Between a robot's shoulder reducer and the next housing, this piece passes on up to 1147 N m and the arm's bending without play. With the reducer's output face as datum, the reducer offers a 70 mm centring bore, twelve M8 threads 18 mm deep on a 100 mm circle, and an 8 mm hole, 12 mm deep, on that circle between two threads; it is bought closed, and its bearing mustn't take any pressing force. A seal runs on the piece from 0.5 to 7.5 mm; from 10 to 30 mm it fills the next housing's 168 mm socket, whose 7.4 mm wall is reached from outside. A 31.8 mm cable tube must stand true on the axis, and 150 are needed a year.

Centring, sealing and the socket all ask for round faces on one axis, so the hub is turned from 6061-T6. One outside diameter, 167.9 mm, serves as seal land and spigot.

An 18 mm thick web takes twelve M8 screws. At 17 kN preload and a friction of 0.2 they hold 12 × 17 × 0.2 × 50 = 2040 N m. A 3 mm pilot centres the hub. The angle is set by a dowel that is pressed into the bare hub, in a reamed 6 mm hole, and only slides into the reducer, so no pressing force reaches the bearing.

Behind the web a ring with a 24 mm wall fills the socket. It has twelve M6 radial threads and six 8 mm dowel holes, reamed together with the socket. At peak each dowel carries 1147 / 0.084 / 6 = 2.3 kN, or 45 MPa in shear. The tube is bonded into a 31.83 mm bore.

CAD program (build123d, mm):

```python
"""Large output hub. The reducer's output face is z = -100; the seal's and the socket's distances run from it toward -z."""

import math
from functools import cache
from build123d import *

JOINT_GAP = 2  # between a housing's nose and the next link
SEAL_LAND = 8  # the reducer's output lies this far inside the nose
FIT = 0.1  # comes off every spigot
PILOT_H = 3
DIAMOND_END = 0.3  # the head ends this far off the floor of the reducer's hole, which keeps the dowel in


class Size:
    """One size of joint. z runs along its axis from the output to the cap, x along its neck; z = 0 is the neck's axis."""

    def __init__(self, **sizes):
        vars(self).update(sizes)
        self.output = SEAL_LAND - self.nose
        self.dowel_depth = 1.5 * self.dowel
        self.diamond_l = self.dowel_depth - DIAMOND_END
        self.seat = self.output + self.out_z
        self.ring_top = self.seat + 3.6 * self.flange_m
        self.back = self.seat + self.depth
        self.input = self.back + self.in_z
        self.floor = self.back + self.floor_t
        self.stack_low = self.floor + self.back_m + 2 + self.winding
        self.stack_top = self.stack_low + self.stack
        self.case_top = self.stack_top + self.winding + 4
        self.bearing_z = self.case_top - 1
        self.plate_top = self.case_top + 11
        self.brake_top = self.plate_top + self.brake_h
        self.reader_z = self.brake_top + 8
        self.reader_d = self.ring_d + 18
        self.head_bearing_z = self.reader_z + READER_T + 7
        self.head_top = self.head_bearing_z + BEARING_W + 1.5
        self.board_z = self.head_top + BOARD_POST
        self.tube_d, self.tube_low, self.tube_top = self.tube[0] - 0.2, self.output - self.hub_t + 3, self.board_z - 0.5
        self.tie_r = (self.case_d + self.stator_d) / 4


READER_T = 2
BOARD_POST = 5
BEARING_W = 7
LARGE = Size(
    name="Large", d=196, bulge=26, nose=108, ledge=90, neck=120, neck_d=186, top=156, rim_high=106, rim_low=38, crown=20, cap_m=4,
    wall=6, socket=168, socket_depth=20, radial_m=6, radial_l=20, radial_n=12,
    frame=45, ratio=160, rated=523, peak=1147, speed=120, flange_d=186, flange_t=16, flange_pcd=173, flange_n=18, flange_m=6, flange_l=30, body=160, waist=146, depth=44,  # reducer
    out_z=32, out_d=134, out_pcd=100, out_m=8, out_l=30, out_n=12, pilot=70, dowel=8, shank=6, shank_l=12, hub_t=18, hub_room=120,  # its output
    in_z=8, in_d=70, in_shaft=62, in_bore=52, in_pcd=61, in_m=4, in_l=70, back_boss=84, back_pcd=98, back_m=5, back_l=16,  # its input
    stator_d=115, stack=50, winding=6.5, air_d=87, rotor_bore=72, torque=8.2, watts=2400, amps=60, lead=4.5, notch=(16, 5), case_d=136, floor_t=6, tie_m=4, tie_l=20,  # motor
    bearing=(50, 65), shaft_bore=36, collar=53, brake_seat=48, flat=2, ring_seat=46, ring_d=64, tube=(32, 2),  # rotor shaft
    brake_d=108, brake_h=26, brake_r=48, brake_m=5, brake_l=35, brake_nm=8, post_r=60, post_m=3, post_l=45, post_flats=10,
    board_d=132, board_bore=28, stretch=0, board_l=18, pegs=14.25, pad=(-40, -31, 20),  # drive board
    plugs=dict(bore=(0, -40), bore_bus=(-17, -40), neck=(48, 0), neck_bus=(58, 17), encoder=(-46, 38), brake=(-40, -44)),  # their mouths
    grams=dict(case=5400, output=1900, input=750, stack=1400, windings=300, rotor=680, brake=950, disc=120, bearing=50))
STRIP_T = 1.6
PITCH = {2.5: 0.45, 3: 0.5, 4: 0.7, 5: 0.8, 6: 1, 8: 1.25, 10: 1.5, 12: 1.75, 16: 2}
CORE = {2.5: 2.05, 3: 2.5, 4: 3.3, 5: 4.2, 6: 5, 8: 6.8, 10: 8.5, 12: 10.2, 16: 14}
CLEAR = {2.5: 2.9, 3: 3.4, 4: 4.5, 5: 5.5, 6: 6.6, 8: 9, 10: 11, 12: 13.5, 16: 17.5}
FLUSH = 0.3
CUT = Mode.SUBTRACT
X, Y, Z = Vector(1, 0, 0), Vector(0, 1, 0), Vector(0, 0, 1)


def frame(origin, z=Z, x=None):
    return Location(Plane(origin, x_dir=x or (Y if abs(Vector(z).X) > 0.9 else X), z_dir=z))


def polar(r, angle):
    return r * math.cos(math.radians(angle)), r * math.sin(math.radians(angle))


def circle_of(r, count, z, start=0, way=Z):
    """Places on a bolt circle, looking along way."""
    return [frame((*polar(r, start + 360 * k / count), z), way) for k in range(count)]


def round_about(r, count, z, start=None):
    """Places round a cylinder, looking outward."""
    angles = [(180 / count if start is None else start) + 360 * k / count for k in range(count)]
    return [frame((*polar(r, a), z), (*polar(1, a), 0), Z) for a in angles]


def outline(points, plane=Plane.XY):
    """A sketch through points; a third number rounds that corner."""
    if sum(a[0] * b[1] - a[1] * b[0] for a, b in zip(points, points[1:] + points[:1])) < 0:
        points = points[::-1]
    with BuildSketch(plane) as sketch:
        Polygon(*[p[:2] for p in points], align=None)
        for p in points:
            if len(p) > 2:
                fillet(sketch.vertices().sort_by_distance((*p[:2], 0))[0], p[2])
    return sketch.sketch


def turn(points, edge=0.0, mode=Mode.ADD):
    """Revolves a half section of (diameter, z) about z, with a lead-in on every square outside corner."""
    points = [Vector(d / 2, z) for d, z in points]
    hand = sum(a.cross(b).Z for a, b in zip(points, points[1:] + points[:1]))
    section = []
    for a, b, c in zip(points[-1:] + points, points, points[1:] + points[:1]):
        u, v = (a - b).normalized(), (c - b).normalized()
        broken = edge and b.X > 0 and abs(u.dot(v)) < 0.01 and v.cross(u).Z * hand > 0 and min((a - b).length, (c - b).length) > 2.5 * edge
        section += [b + u * edge, b + v * edge] if broken else [b]
    revolve(outline([(p.X, p.Y) for p in section], Plane.XZ), Axis.Z, mode=mode)


@cache
def cutter(*steps):
    with BuildPart() as tool:
        turn([(0, steps[0][1]), *steps, *([(0, steps[-1][1])] if steps[-1][0] else [])])
    return tool.part


def bore(places, *steps):
    """Sinks a round hole of (diameter, depth) steps at each place."""
    add([place * cutter(*((d, -depth) for d, depth in steps)) for place in places], mode=CUT)


def drilled(places, d, depth):
    bore(places, (d, -1), (d, depth))


def blind(places, d, depth):
    bore(places, (d, -1), (d, depth), (0, depth + 0.3 * d))


def tapped(places, m, grip):
    """Blind threads for screws that enter by grip."""
    full = math.ceil(2 * (grip + 1.5 * PITCH[m])) / 2
    deep = full + 2 * PITCH[m]
    bore(places, (m, -1), (m, full), (CORE[m], full), (CORE[m], deep), (0, deep + 0.3 * CORE[m]))


def neck_screws(j, sink=STRIP_T + FLUSH):
    """Round a neck whose face is z = 0."""
    return round_about(j.neck_d / 2 - sink, j.radial_n, -j.socket_depth / 2)


def neck_dowels(j, sink=STRIP_T + FLUSH):
    """Between every other pair of screws. They are reamed in with the neck closed, and carry its torque and bending without play."""
    return round_about(j.neck_d / 2 - sink, j.radial_n // 2, -j.socket_depth / 2, 0)


def output_screws(j, z):
    return circle_of(j.out_pcd / 2, j.out_n, z, 180 / j.out_n, -Z)


def dowel_place(j, way):
    return frame((j.out_pcd / 2, 0, j.output), way)


def output_face(j):
    """The start of a half section: the output tube's seat, the pilot and the land that the seal runs on."""
    tube, land = j.tube_d + 0.03, j.socket - FIT
    return [(j.tube[0] - 2 * j.tube[1], j.tube_low), (tube, j.tube_low), (tube, j.output + PILOT_H), (j.pilot - 0.02, j.output + PILOT_H), (j.pilot - 0.02, j.output), (land, j.output)]


def output_room(j, d):
    return [(d, j.output - j.hub_t), (j.tube[0] - 2 * j.tube[1], j.output - j.hub_t)]


def shank_seat(j):
    """Reamed H7 for the diamond dowel."""
    blind([dowel_place(j, Z)], j.shank, j.shank_l + 1.5)


def output_holes(j):
    drilled(output_screws(j, j.output - j.hub_t), CLEAR[j.out_m], j.hub_t + 0.5)
    shank_seat(j)


def spigot_holes(j, place):
    """For the radial screws and dowels of the neck that lies at place."""
    wall = (j.neck_d - j.socket + FIT) / 2
    tapped([place * p for p in neck_screws(j, wall)], j.radial_m, j.radial_l + STRIP_T + FLUSH - wall)
    blind([place * p for p in neck_dowels(j, wall)], j.dowel, 2.5 * j.dowel + STRIP_T + FLUSH - wall + 1.5)


def next_neck(j):
    return frame((0, 0, -j.nose - JOINT_GAP), Z, Y)


j = LARGE

end = -j.nose - JOINT_GAP - j.socket_depth
with BuildPart() as hub:
    turn([*output_face(j), (j.socket - FIT, end), (j.hub_room, end), *output_room(j, j.hub_room)], 0.6)
    output_holes(j)
    spigot_holes(j, next_neck(j))

result = hub.part
```
